A drawer-like water tank slides into the rear of a floor robot, and this part locks it there and serves as the handle for pulling it out with one finger. Measured rearward from a step in the tank's top and down from that top, a dry ledge 4 mm down reaches 9 mm ahead of the step, with 1.7 mm pilot holes 4.5 mm ahead and 9 mm to each side; behind the step is a pocket 42 mm wide and 15 mm deep, open to the rear. The robot's curved wall has its lower edge 0.3 mm above the tank's top and its inner face 39.1 mm behind the step in the middle, 38.2 mm at 18 mm to each side; a foam seal pushes the tank back with about 5 N, release should take under 10 N for thousands of uses, and 50,000 are built yearly.

Thousands of presses call for a spring that doesn't tire, and acetal can be spring, hook and handle in one moulding. A leaf 30 mm wide and 2 mm thick is screwed to the ledge and bends over the first 22 mm behind the step.

At its end is a scoop for a fingertip. Two hooks on its sides rise 2 mm above the tank's top, so they overlap the wall by 1.7 mm. They stand 38 mm behind the step, 0.2 mm from the wall where it curves closest, which keeps the foam squeezed. Sloped fronts let the tank snap in by itself.

Pressing in the scoop with 8 N lowers the hooks by about 1.9 mm, enough to clear the wall. The root then sees 8 × 31 / (30 × 2² / 6) = 12 MPa, low for acetal. The same finger pulls on a 1.2 mm rim at the scoop's rear. The scoop's underside has 2.4 mm to the pocket's floor, which stops a hard press.

The model, in build123d:

```python
"""Tank latch. A scoop on a leaf: a fingertip in it presses the two hooks down with 8 N, and pulls the tank out by its rim.

The origin is on the floor under the robot's centre, with z up and the robot's rear toward -y: the step in the tank's top is at y = -131, and that top at z = 64."""

import math
from build123d import *

DRAFT = 1
SMALL_CLEAR = 2.4
TOP = 76
TANK_TOP = 64
LATCH_SEAT = 60
LATCH_T = 2
SCOOP_HALF = 18
SCOOP_LOW = 51.4
SCOOP_Y = (-171.4, -153)
LATCH_ROOT = -131
LATCH_NOSE = -169
LATCH_HOOK = 66
LATCH_SCREWS = [(9, -126.5), (-9, -126.5)]
CUT = Mode.SUBTRACT
FAR = 250  # beyond the body


def grown(height, draft=DRAFT):
    """What a drafted wall gains over that height."""
    return height * math.tan(math.radians(draft))


def outline(*points, radius=0):
    turn = sum(a[0] * b[1] - b[0] * a[1] for a, b in zip(points, points[1:] + points[:1]))
    with BuildSketch() as sketch:
        Polygon(*(points if turn > 0 else points[::-1]), align=None)
        if radius:
            fillet(sketch.vertices(), radius)
    return sketch.face()


def rect(x0, x1, y0, y1, radius=0):
    return outline((x0, y0), (x1, y0), (x1, y1), (x0, y1), radius=radius)


def prism(face, z0, z1, draft=DRAFT):
    """The outline at z0, drawn to z1; it narrows on the way by the draft."""
    face, rise = face if face.normal_at().Z > 0 else -face, Vector(0, 0, abs(z1 - z0))
    solid = Solid.extrude_taper(face, rise, draft) if draft else Solid.extrude(face, rise)
    return (solid if z1 > z0 else solid.mirror(Plane.XY)).translate((0, 0, z0))


def peg(radius, z0, z1, at=(0, 0), draft=0):
    """A round boss or hole of that radius at z0; it narrows toward z1 by the draft."""
    plane, height = Plane((*at, z0), x_dir=(1, 0, 0), z_dir=(0, 0, z1 - z0)), abs(z1 - z0)
    return Solid.make_cone(radius, radius - grown(height, draft), height, plane) if draft else Solid.make_cylinder(radius, height, plane)


def across(face, x0, x1, draft=0):
    """An outline in (y, z), drawn along x."""
    return Plane.YZ * prism(face, x0, x1, draft)


def pad(face, z0, z1, draft=DRAFT):
    add(prism(face, z0, z1, draft))


def pocket(face, z0, z1, draft=DRAFT):
    add(prism(face, z0, z1, draft), mode=CUT)


def holes(diameter, z0, z1, places=((0, 0),), draft=0):
    add([peg(diameter / 2, z0, z1, at, draft) for at in places], mode=CUT)


def finger_room():
    """In the latch, open to the rear above its rim."""
    return prism(rect(1.8 - SCOOP_HALF, SCOOP_HALF - 1.8, -FAR, SCOOP_Y[1] - 1.8), LATCH_HOOK, SCOOP_LOW + 2.8, DRAFT)


(rear, front), leaf, cheek = SCOOP_Y, LATCH_SEAT + LATCH_T, TANK_TOP - 0.5
side = outline((rear, LATCH_SEAT), (front, LATCH_SEAT), (front, leaf), (LATCH_NOSE + 7.5, leaf), (LATCH_NOSE + 0.6, LATCH_HOOK), (LATCH_NOSE, LATCH_HOOK), (LATCH_NOSE, cheek), (rear, cheek))
with BuildPart() as latch:
    pad(rect(-15, 15, front - 1, LATCH_ROOT + 8), LATCH_SEAT, leaf, 0)
    pad(rect(-SCOOP_HALF, SCOOP_HALF, rear, front), LATCH_SEAT, SCOOP_LOW)
    add(across(side, -FAR, FAR) & prism(rect(-SCOOP_HALF, SCOOP_HALF, rear, front), LATCH_SEAT, TOP))  # the hooks bear on the shell's wall, and keep the bin seal squeezed
    add(finger_room(), mode=CUT)
    pocket(rect(2.1 - SCOOP_HALF, SCOOP_HALF - 2.1, rear + 1.8, front - 2.1), SCOOP_LOW + 2.8, SCOOP_LOW + 1.6, 0)
    holes(SMALL_CLEAR, LATCH_SEAT, leaf, LATCH_SCREWS)

result = latch.part
```
